The carrying handle of our pool robot is a hollow shell, open underneath. We need a piece that closes it and is comfortable to grip. A hand pulls up on it with 300 N when the robot comes out full of water.

Datum is the crown of the handle's lower edge. That edge is an arch of 190 mm radius along the handle, which is 40 mm wide. Its side walls are 3 mm thick. Two ribs, 9 mm either side of the middle, end flush with the edge. Cross walls close the space 62.5 mm fore and aft of the middle.

Two bosses for 2.9 mm screws stand on the centre line, 38 mm fore and aft. Their faces lie 3 mm below the crown. In the middle, at least 30 mm must stay free for fingers above the shell, which lies 37 mm below the crown there.

It sees sun and chlorine. 20,000 a year.

A hand pulling up presses this piece against the handle, so the screws only hold it in place. That allows a thin cover: 3 mm of ASA, curved to the same 190 mm arch, so it bears on both walls and both ribs. Between the ribs it spans only 16 mm. With 300 N spread over a 90 mm hand, bending there is about 2 MPa.

It is 39.6 mm wide and 124 mm long, 0.5 mm clear of each cross wall. The lower long edges are rounded by 2.6 mm for the fingers, which keep 34 mm of room in the middle.

At the screws the arch has already dropped, so two low wells rise to meet the bosses. Each leaves 1.5 mm under the head, and the 6.2 mm counterbore takes the head in, out of the palm's way.

It is injection moulded, with the wells formed from the underside.

CAD program (FreeCAD, mm):

```python
"""Handle cover. Closes the handle from below. z is up, y runs along the handle; the crown of the handle's lower edge lies at z = 275."""

import math
import FreeCAD as App
import Part
from FreeCAD import Vector

HANDLE_W = 40
HANDLE_EDGE_Z, HANDLE_EDGE_R = 275, 190
COVER_HALF, COVER_T = 62, 3
COVER_SCREW_Y, COVER_SEAT_Z = 38, 270.5
SMALL = (2.9, 2.3, 3.2, 6.4)
BOTH = (1, -1)
X, Z = Vector(1, 0, 0), Vector(0, 0, 1)


def tan(angle):
    return math.tan(math.radians(angle))


def boss(d, height):
    """A drafted post standing on z = 0, d across at its top."""
    return Part.makeCone(d / 2 + height * tan(0.7), d / 2, height)


def under_handle(rise):
    """All that lies below the handle's lower edge, raised by rise."""
    return Part.makeCylinder(HANDLE_EDGE_R + rise, 200, Vector(-100, 0, HANDLE_EDGE_Z - HANDLE_EDGE_R), X)


# section across the handle, with its lower corners rounded
w = (HANDLE_W - 0.4) / 2
r = COVER_T - 0.4
top, bottom = HANDLE_EDGE_Z, HANDLE_EDGE_Z - COVER_T
k = r * math.sqrt(0.5)
p1, p2 = Vector(-w, 0, top), Vector(w, 0, top)
p3, p4 = Vector(w, 0, bottom + r), Vector(w - r, 0, bottom)
p5, p6 = Vector(-w + r, 0, bottom), Vector(-w, 0, bottom + r)
section = Part.Face(Part.Wire([
    Part.LineSegment(p1, p2).toShape(),
    Part.LineSegment(p2, p3).toShape(),
    Part.Arc(p3, Vector(w - r + k, 0, bottom + r - k), p4).toShape(),
    Part.LineSegment(p4, p5).toShape(),
    Part.Arc(p5, Vector(-w + r - k, 0, bottom + r - k), p6).toShape(),
    Part.LineSegment(p6, p1).toShape(),
]))

bow = Vector(0, 0, HANDLE_EDGE_Z - HANDLE_EDGE_R)
cover = section.rotated(bow, X, -22).revolve(bow, X, 44)
cover = cover.common(Part.makeBox(2 * HANDLE_W, 2 * COVER_HALF, 60, Vector(-HANDLE_W, -COVER_HALF, HANDLE_EDGE_Z - 30)))

# screw wells, each with its seam on the side buried in the cover
wells = []
for j in BOTH:
    well = boss(SMALL[3] + 3, 7.5).rotated(Vector(0, 0, 0), Z, -90 * j)
    well = well.translated(Vector(0, j * COVER_SCREW_Y, COVER_SEAT_Z - 6))
    wells.append(well.cut(under_handle(-1)))
cover = cover.multiFuse(wells).removeSplitter()

for j in BOTH:
    cover = cover.cut(Part.makeCylinder(3.1, 8, Vector(0, j * COVER_SCREW_Y, COVER_SEAT_Z - 8)))
    cover = cover.cut(Part.makeCylinder(SMALL[2] / 2, 8, Vector(0, j * COVER_SCREW_Y, COVER_SEAT_Z - 4)))

result = cover
Part.show(result)
```
